A conveyor belt, 830 mm wide and 2 thick, slides over this bed and carries boxes of up to 5 kg, which are often held still while the belt runs on. From the bed's middle, the 70 mm end rollers have their axes at 758 mm one way and 760 the other; the second can move 13 mm inward. The bed's top must be level with the tops of the rollers. Side rails stand 850 mm apart, and each has a slot for M6 nuts 15 mm below that level. Three cross members, adjustable in height, can support the bed from below at the middle and 436 mm to each side. One is needed per machine, 60 a year.

The bed is one smooth sheet, so no joint can catch the belt. I cut it by laser from 2 mm 5052 aluminium, which folds without cracking at a 2 mm inner radius. It weighs about 7 kg; the same sheet in steel would weigh 20 and be awkward to lower between the rails.

Both long edges fold down 27 mm. The flanges stiffen the edges, lie against the rails and take four M6 screws each, 15 mm below the top. The bed is 849 mm wide over the flanges: at 850 it would have no clearance between the rails, and folding can miss by 0.5 mm. The screws then pull the flanges out to the rails. The bends also give the belt a rounded edge beside it instead of a cut one. The belt does run over the two ends, where square cut edges would scrape its underside: their top edges are rounded to a 1 mm radius and smoothed. This is done on the flat sheet, before folding, so the rounding runs on over the bends and down the flanges. The cross members carry the middle, so the sheet never spans more than 436 mm between them.

At 1424 mm long, the bed ends 46 and 48 mm short of the roller axes. With the movable roller fully inward the gap is still 35 mm, and there the roller's surface has already fallen away below the sheet.

CAD program (build123d, mm):

```python
"""Slider bed. Origin in the middle of its top face."""

from build123d import *

X, Y, Z = Vector(1, 0, 0), Vector(0, 1, 0), Vector(0, 0, 1)
CUT = Mode.SUBTRACT
CLEAR = {3: 3.4, 4: 4.5, 5: 5.5, 6: 6.6, 8: 9, 10: 11, 16: 17.5}
THICK_SHEET = 2
CONVEYOR_W = 930
PROFILE_W = 40
GAP = CONVEYOR_W - 2 * PROFILE_W
ROLLER_D = 70
BED_L = 1424
BED_W = GAP - 1  # over the flanges, so that the bed goes down between the rails
END_R = 1  # on the ends' top edges, which the belt runs over
BED_SCREWS = (-600, -150, 150, 600)


def frame(at=(0, 0, 0), z=Z, x=None):
    """A place whose own z and x point the given ways."""
    return Location(Plane(at, x_dir=x or (X if abs(Vector(z).X) < 0.9 else Y), z_dir=z))


def block(x0, x1, y0, y1, z0, z1, mode=Mode.ADD):
    with Locations(((x0 + x1) / 2, (y0 + y1) / 2, (z0 + z1) / 2)):
        Box(abs(x1 - x0), abs(y1 - y0), abs(z1 - z0), mode=mode)


def pins(points, along, d, length, mode=Mode.ADD):
    with Locations(*[frame(p, along) for p in points]):
        Cylinder(d / 2, length, align=(Align.CENTER, Align.CENTER, Align.MIN), mode=mode)


def holes(points, along, d, depth):
    pins(points, along, d, depth, CUT)


def fold(start, end, back, out, length, t):
    """A square bend of inner radius t on the outer corner line start-end: the wall lies toward back, the flange runs out."""
    start, end = Vector(start), Vector(end)
    with BuildSketch(Plane(start, x_dir=back, z_dir=back.cross(out))) as section:
        with Locations((2 * t, 2 * t)):
            Circle(2 * t)
            Circle(t, mode=CUT)
        Rectangle(2 * t, 2 * t, align=Align.MIN, mode=Mode.INTERSECT)
        with Locations((0, 2 * t)):
            Rectangle(t, length - 2 * t, align=Align.MIN)
    extrude(section.sketch, amount=(end - start).length, dir=(end - start).normalized())


t, half = THICK_SHEET, BED_L / 2
with BuildPart() as bed:
    block(-half, half, 2 * t - BED_W / 2, BED_W / 2 - 2 * t, -t, 0)
    for s in (-1, 1):
        fold((-half, s * BED_W / 2, 0), (half, s * BED_W / 2, 0), -s * Y, -Z, 27, t)
        holes([(x, s * BED_W / 2, PROFILE_W / 2 - ROLLER_D / 2) for x in BED_SCREWS], -s * Y, CLEAR[6], t)
    fillet(bed.edges().filter_by(Axis.Y).group_by(Axis.Z)[-1], END_R)  # runs on over the bends and down the flanges

result = bed.part
```
